- Front half of the shell round a humanoid's pelvis.
- Datum: midway between the two hip roll axes, which run fore and aft at x = ±52; y back, z up.
- Pelvis plate: lower edge at z = −22, with two M3 threads from below at x = ±9, y = −54.
- Rear half: meets this one at y = 0 with a 0.6 mm seam; its two 2.9 mm screws arrive at x = ±55, z = 122.
- Hip yokes: reach y = ±71 and come out on both sides. They roll 45° each way.
- Hips: drums of 76 mm radius that start 116 mm from the middle and roll with the yokes.
- Waist: a turning flange 64 mm across, top at z = 133. Its drive stands still below: 98 mm across up to z = 124, with a 76 mm rim up to z = 126.
- Room: 125 mm ahead of the datum.
- Knocks only. 100 a year.

Moving hips leave little room for a shell here. Both sides are open for the yokes, with 4 mm to spare fore and aft. The edges are arched to a radius of 77 mm, set at full roll, so the hip drums pass with 1 mm. Half of a 68 mm hole in the roof clears the waist flange by 2 mm. The roof's underside, at z = 126.5, passes 0.5 mm above the rim of the waist drive.

The front should show no screws. A tongue 4 mm thick therefore runs back from the front wall under the pelvis plate, and two M3 screws hold it from below. Two pillars near the roof take the screws from the rear half and keep the seam closed.

Tongue, roof and arches point in different directions, which suits sintered PA12: it needs no draft or slides. Walls are 2.5 mm, painted.

CAD program (CadQuery, mm):

```python
"""Front pelvis cover. Screwed from below, through a tongue. The origin is on the floor, 855 mm below the datum."""

import math
import cadquery as cq

LEG_X = 150  # half the distance between the legs
ANKLE_Z = 55
SHANK = 400
THIGH = 300  # from the knee to the hip yaw seam
HIP_DROP = 100  # from that seam to the hip pitch axis
HIP_Z = ANKLE_Z + SHANK + THIGH + HIP_DROP
HIP_ROLL_X = 52
WALL = 2.5  # of every cover
SEAM = 0.6  # between two covers
PELVIS_ROWS = [
    (816, (-30, -88, 8), (30, -88, 8), (42, -70, 8), (42, 70, 8), (30, 92, 8), (-30, 92, 8), (-42, 70, 8), (-42, -70, 8)),
    (842, (-42, -110, 12), (42, -110, 12), (60, -84, 10), (60, 84, 10), (42, 114, 12), (-42, 114, 12), (-60, 84, 10), (-60, -84, 10)),
    (905, (-52, -115, 12), (52, -115, 12), (72, -88, 10), (72, 88, 10), (52, 118, 12), (-52, 118, 12), (-72, 88, 10), (-72, -88, 10)),
    (958, (-58, -110, 12), (58, -110, 12), (79, -86, 10), (79, 86, 10), (58, 113, 12), (-58, 113, 12), (-79, 86, 10), (-79, -86, 10)),
    (984, (-44, -86, 10), (44, -86, 10), (62, -66, 10), (62, 66, 10), (44, 88, 10), (-44, 88, 10), (-62, 66, 10), (-62, -66, 10))]
HIP_R = 76
HIP_INNER_X = -34  # inner face
HIP_ROLL = 45
MEDIUM_PLATE = 8
MEDIUM_HEAD = 64
Z = cq.Vector(0, 0, 1)
FAR = 400


def neighbours(rows):
    return [(rows[max(k - 1, 0)], row, rows[min(k + 1, len(rows) - 1)]) for k, row in enumerate(rows)]


def facets(z, points, runs):
    """One section of a faceted body: straight sides and rounded corners."""
    corners = [(p + (a - p).normalized() * min(run, (a - p).Length * 0.47), p, p + (b - p).normalized() * min(run, (b - p).Length * 0.47))
               for a, p, b, run in zip([points[-1], *points], points, [*points[1:], points[0]], runs)]
    edges = []
    for corner, following in zip(corners, [*corners[1:], corners[0]]):
        edges.append(cq.Edge.makeBezier([p + Z * z for p in corner]))
        edges.append(cq.Edge.makeLine(corner[2] + Z * z, following[0] + Z * z))
    return cq.Wire.assembleEdges(edges)


def faceted_body(rows, wall=0.0):
    """A solid through faceted rows; with a wall, the room inside it."""
    sections = [(row[0], [cq.Vector(u, v) for u, v, _ in row[1:]], [run for _, _, run in row[1:]]) for row in rows]
    wires = []
    for k, (below, (z, points, runs), above) in enumerate(neighbours(sections)):
        if wall:
            normals = [Z.cross(b - a).normalized() for a, b in zip(points, [*points[1:], points[0]])]
            depths = [wall * math.hypot(1, (q - p).dot(n) / (above[0] - below[0])) for p, q, n in zip(below[1], above[1], normals)]
            points = [p + (m + n) * ((d + e) / 2 / (1 + m.dot(n)))
                      for p, m, n, d, e in zip(points, [normals[-1], *normals], normals, [depths[-1], *depths], depths)]
            z += 0.5 * ((k == len(sections) - 1) - (k == 0))
        wires.append(facets(z, points, [max(run - wall / 3, 1) for run in runs]))
    return cq.Workplane(obj=cq.Solid.makeLoft(wires, True))


def pelvis_body(wall=0.0):
    x, shoulder, top = 94 - wall, 962 - wall / 2, 979 - wall
    roof = (
        cq.Workplane("XZ", origin=(0, 100, 0))
        .polyline([(x, 925), (x, shoulder), (72, top), (-72, top), (-x, shoulder), (-x, 925)])
        .close()
        .extrude(200)
        .edges("|Y").edges(">>Z[1]").fillet(8)
        .edges("|Y and >Z").fillet(12)
    )
    plan = cq.Workplane("XY").box(220, 160 - 2 * wall, 90).edges("|Z").fillet(30).translate((0, 0, 945))
    wings = roof.intersect(plan, clean=False)
    body = faceted_body(PELVIS_ROWS, wall)
    if wall:
        body = body.intersect(cq.Workplane("XY").box(2 * FAR, 2 * FAR, 168 - 2 * wall).translate((0, 0, 900)), clean=False)
    return body.union(wings, clean=False)


ROLL_MOUNT_Y = 50
PELVIS_PLATE_R, PELVIS_EDGE_Y = 22, ROLL_MOUNT_Y + MEDIUM_PLATE / 2
PELVIS_TIES = [(-55, 977), (55, 977)]

# A shield with half of the roof; the sides are open for the yokes, and arched for the hips at full roll.
front = cq.Workplane("XY").box(2 * FAR, FAR, 2 * FAR).translate((0, -FAR / 2 - SEAM / 2, 900))
pillars = cq.Workplane("XZ").pushPoints(PELVIS_TIES).circle(2.5 * 2.9 / 2).extrude(170)
room = pelvis_body(WALL).cut(pillars, clean=False)
sides = cq.Workplane("XY").box(2 * FAR, 150, 247).edges("|X").fillet(14).translate((0, 0, 823.5))
neck = cq.Workplane("XY", origin=(0, 0, 970)).circle((MEDIUM_HEAD + 4) / 2).extrude(30)

arch_x = LEG_X + HIP_INNER_X - HIP_ROLL_X - 1
arch = (
    cq.Workplane("YZ", origin=(arch_x, 0, 0))
    .center(0, -20)
    .slot2D(40 + 2 * (HIP_R + 1), 2 * (HIP_R + 1), 90)
    .extrude(200 - arch_x)
    .rotate((0, 0, 0), (0, 1, 0), -HIP_ROLL)
    .translate((HIP_ROLL_X, 0, HIP_Z))
)

cover = (
    pelvis_body()
    .intersect(front, clean=False)
    .cut(room, clean=False)
    .cut(sides, clean=False)
    .cut(neck, clean=False)
    .cut(arch, clean=False)
    .cut(arch.mirror("YZ"), clean=False)
)

grip, z = 4, HIP_Z - PELVIS_PLATE_R
tongue = (
    cq.Workplane("XY")
    .box(30, 71, grip)
    .edges("|Z").fillet(4)
    .translate((0, 1 - ROLL_MOUNT_Y - 71 / 2, z - grip / 2))
    .intersect(pelvis_body(WALL / 2), clean=False)
)

# pilot holes for the thread-forming screws, and clearance for the M3 screws in the tongue
pilots = cq.Workplane("XZ").pushPoints(PELVIS_TIES).circle(2.3 / 2).extrude(SEAM / 2 + 7.5)
clearance = (
    cq.Workplane("XY", origin=(0, 0, z - grip - 0.5))
    .pushPoints([(x, -PELVIS_EDGE_Y) for x in (-9, 9)])
    .circle(3.4 / 2)
    .extrude(grip + 1)
)

result = cover.union(tongue, clean=False).cut(pilots, clean=False).cut(clearance, clean=False)
```
